Technicians reach a robot's computer through a doorway in its drum-shaped shell, and this part closes it. Measured from the drum's axis and the doorway's lower edge, with left and right as the robot's own, the doorway is everything more than 75 mm ahead of the axis, 192 mm high. The drum's outer radius is 152.5 mm at the bottom of the doorway and 149.1 mm at the top. A hinge arm 100 mm tall is bonded inside near the right edge, at mid-height; it turns about a vertical pin 127 mm right and 52 mm ahead, through 90°. A magnet block is bonded inside near the left edge, 147 mm up, and holds with 4.5 N. The closed door must be flush and easy to wipe, and must open with one finger, without a handle that catches on bedding. Make 12 a year.

A flush door has to repeat the drum's curve and its slight taper. It is vacuum-formed in black ABS with a 3 mm wall, then trimmed. The taper is about 1°.

The edges stand 1.5 mm back from the doorway on all four sides, which leaves room to swing and hides small errors in forming. That makes the door 189 mm high and about 260 mm across. Seen from the front, its corners are drawn with a 12 mm radius, but the drum's curve cuts the arcs short: the upper ones fall only 2.7 mm and end in a point at the side edge, which must be blunted in trimming.

In place of a handle, a finger dish 6 mm deep is formed into the skin, 47° round from the front toward the magnet's side. There a finger pulls far from the hinge, against only 4.5 N. The dish has a rounded bottom of 30 mm radius, so it wipes clean, and the wall behind it follows at the same 3 mm.

Apart from the dish's bulge the inside is smooth, so the hinge arm and magnet block have plain wall to bond to.

CAD program (CadQuery, mm):

```python
"""Door. The origin is on the drum's axis at the drum's lower rim, 31 mm below the doorway's lower edge; the front is -y and the robot's left is +x."""

import math
import cadquery as cq

WALL = 3
DRUM_Z = 662
DRUM = [(153, 0), (148.5, 257)]  # a cylinder given draft
DOOR_Z = 789
DOOR_H = 192
DOOR_EDGE = 75
DOOR_GAP = 1.5
DOOR_R = 12
DISH_AT, DISH_Z, DISH_BALL, DISH_DEPTH, DISH_RUN = 47, 783, 30, 6, 18


def solid_of(rows):
    """All that an outline encloses as it goes round the axis."""
    return (
        cq.Workplane("XZ")
        .polyline([(0, rows[0][1]), *rows, (0, rows[-1][1])])
        .close()
        .revolve(360, (0, 0, 0), (0, 1, 0))
    )


def lining(rows):
    """The inner outline of a shell, level with the outer one at the rim."""
    (r0, h0), (r1, h1) = rows
    inset = WALL * math.hypot(r1 - r0, h1 - h0) / (h1 - h0)
    return [(r - inset, h) for r, h in rows]


def skin_at(rows, height):
    """A shell's outer radius at a height over its rim."""
    (r0, h0), (r1, h1) = rows
    return r0 + (r1 - r0) * (height - h0) / (h1 - h0)


def finger_dish(grow):
    r = DISH_BALL + grow
    half = DISH_RUN / 2
    mid = r * math.sqrt(0.5)
    centre = skin_at(DRUM, DISH_Z - DRUM_Z) + DISH_BALL - DISH_DEPTH
    return (
        cq.Workplane("YZ")
        .moveTo(0, -half - r)
        .threePointArc((-mid, -half - mid), (-r, -half))
        .lineTo(-r, half)
        .threePointArc((-mid, half + mid), (0, half + r))
        .close()
        .revolve(360, (0, 0, 0), (0, 1, 0))
        .translate((0, -centre, DISH_Z - DRUM_Z))
        .rotate((0, 0, 0), (0, 0, 1), DISH_AT)
    )


behind_door = solid_of(lining(DRUM)).cut(finger_dish(WALL))

door_block = (
    cq.Workplane("XZ", origin=(0, -(DOOR_EDGE + DOOR_GAP), DOOR_Z - DRUM_Z))
    .rect(2 * math.sqrt(DRUM[0][0] ** 2 - (DOOR_EDGE + DOOR_GAP) ** 2), DOOR_H - 2 * DOOR_GAP)
    .extrude(100)
    .edges("|Y")
    .fillet(DOOR_R)
)

result = solid_of(DRUM).cut(finger_dish(0)).cut(behind_door).intersect(door_block)
```
